A control board at 220 V DC hangs on the inside of a circuit breaker's steel side wall. The carrier holds the board and insulates it from the wall. Positions are from the board's centre, first toward the rear, then upward.

- Board: 86 x 186 x 1.6 mm, with six 3.2 mm holes at -38 and +38, each at -88, 0 and +88 mm.
- Wall: 4 mm steel with two 4.5 mm holes at (-20, -88) and (-20, +88), for M4 screws put in from outside. An open 44 mm hole at (+23, -51) lies behind the carrier.
- Free wall area: 50 mm to the front, 55 mm to the rear, 100 mm down and 99 mm up.
- Live parts need 3 mm of air and 4 mm of creepage to earthed metal.
- It must not feed a fire that starts on the board.
- The breaker jolts the wall at each of 10,000 operations.
- Yearly need: 1,500.

A closed floor between solder joints and steel is the surest insulation, so the carrier is a shallow tray of 94 x 194 x 12 mm. Moulding gives floor, rim and posts in one piece, and flame-retardant ABS meets the fire requirement.

Six posts hold the board 10 mm above the wall, with 8 mm of air over the floor. Using all six holes keeps the long board from whipping when the breaker operates. The posts have 2.4 mm holes for thread-forming screws. The rim stands 0.4 mm above the board and shields its edge.

The wall screws come from behind, beneath the board. Two bosses take M4 threaded inserts, since threads in ABS would not last. These bosses are only 7 mm high, and a 6 mm insert would end 4 mm below the board. If its hole ran right through floor and boss, solder joints that stand 2 mm below the board would come within 2 mm of the earthed insert, where 3 mm is needed. The holes therefore end 6 mm from the wall, and 1 mm of ABS closes them toward the board. They take 5 mm inserts, and screws that reach at most 5.5 mm past the wall; an M4 x 10 screw over a 0.8 mm washer reaches 5.2 mm.

Walls and floor are 2 mm thick. The walls have 1 degree of draft, so the tray leaves the mould in one straight pull.

The model, in CadQuery:

```python
"""Board carrier: x toward the rear, y up, z from the wall toward the board, whose centre is at x 57, y 369."""

import cadquery as cq

DRAFT = 0.6  # degrees, in the post holes
CARRIER_Y, CARRIER_Z, CARRIER_H, CARRIER_SCREWS = (10, 104), (272, 466), 12, [(37, 281), (37, 457)]
BOARD_SEAT = 10
BOARD_CENTRE = (sum(CARRIER_Y) / 2, sum(CARRIER_Z) / 2)

width, length = CARRIER_Y[1] - CARRIER_Y[0], CARRIER_Z[1] - CARRIER_Z[0]


def oblong(u, v, radius):
    return cq.Sketch().rect(u, v).vertices().fillet(radius)


def level(z, centre=(0, 0)):
    return cq.Workplane("XY", origin=(*centre, z))


carrier = (
    level(CARRIER_H, BOARD_CENTRE)
    .placeSketch(oblong(width, length, 3))
    .extrude(-CARRIER_H, taper=1)
    .copyWorkplane(level(CARRIER_H, BOARD_CENTRE))
    .placeSketch(oblong(width - 4, length - 4, 1))
    .cutBlind(2 - CARRIER_H, taper=1)
)

# posts
carrier = (
    carrier.copyWorkplane(level(2, BOARD_CENTRE))
    .rarray(76, 88, 2, 3)
    .circle(6.5 / 2)
    .extrude(BOARD_SEAT - 2, taper=1)
    .copyWorkplane(level(BOARD_SEAT, BOARD_CENTRE))
    .rarray(76, 88, 2, 3)
    .circle(2.4 / 2)
    .cutBlind(1.5 - BOARD_SEAT, taper=DRAFT)
)

# screws
carrier = (
    carrier.copyWorkplane(level(2))
    .pushPoints(CARRIER_SCREWS)
    .circle(9 / 2)
    .extrude(5, taper=1)
    .copyWorkplane(level(0))
    .pushPoints(CARRIER_SCREWS)
    .circle(5 / 2)
    .cutBlind(6)  # closed toward the board, to insulate the inserts
)

result = carrier
```
